The front wheel of an outer-rotor motor carries the magnet ring, drives the propeller mounting and lets in cooling air. It turns at up to 14,800 rpm; 5,000 a year.

Stations z from the motor's mounting face:
- Steel ring: 32.6 mm bore, front end at z = 29.2.
- Fourteen magnets, 4 mm wide, equally spaced inside the ring, ending at z = 26; the cap must space them.
- Shaft: 3.99 mm, ending at z = 35.6. Its flat for a set screw lies at 270°, 1.6 mm from the axis, 4 mm long and centred on z = 32.4.
- Front bearing face at z = 27, inner ring 5.6 mm across, with a 0.2 mm shim and 0.1 mm of play.
- Fixed coils reach z = 29, outside radius 7.4.
- Propeller mounting: face at z = 34.1, 8 mm recess 1.8 deep, three M2.5 screws on a 14.5 mm circle at 90°, 210° and 330°. Its air scallops lie at 30°, 150° and 270°.
- Loads: 0.38 N m torque, 20 N pull, 1.36 N m bending.

Spigot and shaft bore must run true to each other, so both are turned in one chucking from 7075-T6 bar. Windows and comb are milled afterwards.

The bore is 3.97 mm, a 0.02 mm press on the shaft that the strong alloy takes elastically. An M2 set screw at 270° backs it up and is reached through a window.

Three large windows, 8.2 mm in radius, face the scallops. Three small ones, 5.2 mm, lie between them, outside the screws. Six spokes remain, 2.6 mm wide at the narrowest and 3.4 deep. At radius 13.9 mm the peak torque puts under 5 N on each.

The spigot is 32.65 mm across and presses into the ring. Fourteen notches in its end, 4.1 mm wide and 1 mm deep, space the magnets. The 8 mm hub stays inside the coils and narrows to 5.5 mm at the bearing, so it touches only the shim. In front, a 7.97 mm pilot centres the mounting.

The part in CadQuery (millimetres):

```python
"""Cap."""

import math
import cadquery as cq

BODY_D, SHAFT_D = 35, 4
LEAD_IN = 0.3
BEARING_W = 4
FRONT_BEARING_Z = 23
JOURNAL_D = SHAFT_D - 0.01  # the shaft is ground to this, +0/-0.004, and slides by hand in bores of 3.992 to 4
STACK_Z, STACK_L = 12, 14
TUBE_END = FRONT_BEARING_Z + BEARING_W
CAN_END = 29.2
CAN_BORE = 32.6
MAGNETS, MAGNET_W = 14, 4  # width and grade set the speed constant, and keep teeth and can out of saturation
RIM_END, CAP_UNDER, CAP_FACE, CAP_CHAMFER = 30.2, 30.7, 34.1, 0.9
CAP_BORE = 31
WINDOWS, WINDOW_CIRCLE = 3, 32
LARGE_WINDOW_R, LARGE_WINDOW_ANGLE = 8.2, 30
SMALL_WINDOW_R, SMALL_WINDOW_ANGLE = 5.2, 90
SPIGOT_D = CAN_BORE + 0.05  # press fit in the can
COMB_H, COMB_GAP = 1, MAGNET_W + 0.1  # teeth that space the magnets
SPIGOT_Z = STACK_Z + STACK_L - COMB_H
SHIM_T, END_PLAY, WASHER_D = 0.2, 0.1, 5.5  # the end play is set by the choice of shim
HUB_Z = TUBE_END + SHIM_T + END_PLAY
HUB_D, HUB_NOSE_L = 8, 0.8
HUB_BORE = JOURNAL_D - 0.02  # press fit; the 7075 hub stays elastic
PILOT_BORE, PILOT_H = 8, 1.5
PILOT_D = PILOT_BORE - 0.03
SET_SCREW_D = 2
SET_SCREW_ANGLE = 270
SET_SCREW_Z = (CAP_UNDER + CAP_FACE) / 2
SHAFT_END = CAP_FACE + PILOT_H
SCREW_D = 2.5
SCREW_CIRCLE = 14.5


def polar(radius, angle):
    return radius * math.cos(math.radians(angle)), radius * math.sin(math.radians(angle))


def round_the_axis(count, first=0):
    return [first + 360 * k / count for k in range(count)]


def facing(angle, radius, z):
    """A plane that faces outward at that angle; its x runs round the motor and its y along the axis."""
    return cq.Plane(origin=(*polar(radius, angle), z), xDir=(*polar(1, angle + 90), 0), normal=(*polar(1, angle), 0))


def half_section(points):
    """A closed outline of (radius, z) points, to be revolved."""
    return cq.Workplane("XZ").polyline(points).close()


SCREW_HOLES = [polar(SCREW_CIRCLE / 2, a) for a in round_the_axis(WINDOWS, SMALL_WINDOW_ANGLE)]

body, spigot, bore, pilot = BODY_D / 2, SPIGOT_D / 2, HUB_BORE / 2, PILOT_D / 2
cap = half_section([
    (bore + LEAD_IN, HUB_Z), (WASHER_D / 2, HUB_Z), (WASHER_D / 2, HUB_Z + HUB_NOSE_L), (HUB_D / 2, HUB_Z + HUB_NOSE_L),
    (HUB_D / 2, CAP_UNDER), (CAP_BORE / 2, CAP_UNDER), (CAP_BORE / 2, SPIGOT_Z),
    (spigot - LEAD_IN, SPIGOT_Z), (spigot, SPIGOT_Z + LEAD_IN), (spigot, CAN_END), (body, CAN_END),
    (body, CAP_FACE - CAP_CHAMFER), (body - CAP_CHAMFER, CAP_FACE), (pilot, CAP_FACE),
    (pilot, SHAFT_END - LEAD_IN), (pilot - LEAD_IN, SHAFT_END), (bore, SHAFT_END), (bore, HUB_Z + LEAD_IN),
]).revolve(360, (0, 0, 0), (0, 1, 0))

# Three large and three small windows leave six spokes
for radius, angle in [(LARGE_WINDOW_R, LARGE_WINDOW_ANGLE), (SMALL_WINDOW_R, SMALL_WINDOW_ANGLE)]:
    cap = cap.cut(
        cq.Workplane("XY", origin=(0, 0, RIM_END))
        .polarArray(WINDOW_CIRCLE / 2, angle, 360, WINDOWS)
        .circle(radius)
        .extrude(CAP_FACE - RIM_END)
    )

# Comb for the magnets
cap = cap.cut(
    cq.Workplane("XY", origin=(0, 0, SPIGOT_Z))
    .polarArray(CAP_BORE / 2, 0, 360, MAGNETS)
    .rect(BODY_D - CAP_BORE, COMB_GAP)
    .extrude(COMB_H)
)

# Threads for the adapter's screws and the set screw
cap = cap.cut(
    cq.Workplane("XY", origin=(0, 0, CAP_UNDER))
    .pushPoints(SCREW_HOLES)
    .circle(SCREW_D / 2)
    .extrude(CAP_FACE - CAP_UNDER)
)
cap = cap.cut(
    cq.Workplane(facing(SET_SCREW_ANGLE, 0, SET_SCREW_Z))
    .circle(SET_SCREW_D / 2)
    .extrude(WINDOW_CIRCLE / 2)
)

result = cap
```
